Two axes of a dispensing robot each have a ball screw that is held lengthwise at its driven end; this part supports the other end, 800 a year, in a 6 x 19 x 6 mm ball bearing that must be free to slide as the machine warms. The screw's axis lies 38 mm above a milled seat 42 mm wide, with screw holes 13 mm to either side, and 21 mm below the axis the part carries a buffer on an M4 stud, which stops a 6.5 kg table overrunning at 0.5 m/s within 4 mm. On one of the axes a cover strip is also screwed down 24 mm above the screw, 10 mm to either side, and a home sensor with holes 19 mm apart, centred on the axis height, stands against the side.

The bearing's height above the seat decides whether the screw runs parallel to its rails, so foot and bore are milled in one set-up, from 6061-T6 plate.

The block is 8 mm thick. Its 19 mm bore is 6.5 mm deep, so the bearing has 0.5 mm to slide. A 256 mm screw in an aluminium bed needs about 0.06 mm for 20 K. A 15 mm hole behind leaves a lip that keeps the bearing in.

The foot is 41.96 mm wide and drops into the 42 mm seat, which lines it up sideways. An overrun carries 0.5 x 6.5 x 0.5² = 0.8 J, a mean of 200 N over 4 mm and a peak of about 400 N. It acts 17 mm above the foot, so the two M4 screws share about 400 x 17 / 4 = 1,700 N. Their preload, about 5,000 N together, leaves room for what the spinning screw adds.

Threads for strip and sensor are in every block, so one part serves both axes.

The part in CadQuery (millimetres):

```python
"""End block. The origin lies on the screw's axis, in the face away from the driven end; y points up from the seat, and z along the screw towards the driven end."""

import cadquery as cq

SIDES = (-1, 1)
PITCH = {2: 0.4, 3: 0.5, 4: 0.7, 6: 1}
LEAD_IN = 0.5
SLIP = 0.04
AXIS_H = 38
SEAT_W = 42
FAR_BEARING = (6, 10.2, 19, 6)
FLOAT = 0.5
END_T = 8
BLOCK_TOP = 24
FOOT_SCREW_X = 13
STRIP_SCREW_X = 10
BUFFER_Y = -21
SENSOR_PITCH = 19


def tapped(size, depth, face, points):
    """Tapped holes; the core is drilled two pitches deeper."""
    spots = face.pushPoints(points)
    thread = spots.circle(size / 2).extrude(-depth)
    core = spots.circle((size - PITCH[size]) / 2).extrude(-(depth + 2 * PITCH[size]))
    return thread.union(core)


width = SEAT_W - SLIP

support = (
    cq.Workplane("XY")
    .box(width, AXIS_H + BLOCK_TOP, END_T, centered=(True, False, False))
    .translate((0, -AXIS_H, 0))
    .edges("|Z and >Y")
    .chamfer(7)
    .edges("|Z and <Y")
    .chamfer(LEAD_IN)
)

# Bearing seat, H7, with a lead-in
support = (
    support.faces(">Z")
    .workplane(origin=(0, 0, END_T))
    .cboreHole(15, FAR_BEARING[2], FAR_BEARING[3] + FLOAT)
    .faces(">Z")
    .edges("%CIRCLE")
    .chamfer(LEAD_IN)
)

right = cq.Workplane("YZ", origin=(width / 2, 0, END_T / 2))
back = cq.Workplane("XZ", origin=(0, -AXIS_H, END_T / 2))
front = cq.Workplane("ZX", origin=(0, BLOCK_TOP, END_T / 2))
down = cq.Workplane("YX")

support = (
    support.cut(tapped(3, 6, right, [(s * SENSOR_PITCH / 2, 0) for s in SIDES]))
    .cut(tapped(4, 12, back, [(s * FOOT_SCREW_X, 0) for s in SIDES]))
    .cut(tapped(3, 6.5, front, [(0, s * STRIP_SCREW_X) for s in SIDES]))
    .cut(tapped(4, END_T, down, [(BUFFER_Y, 0)]))
)

result = support
```
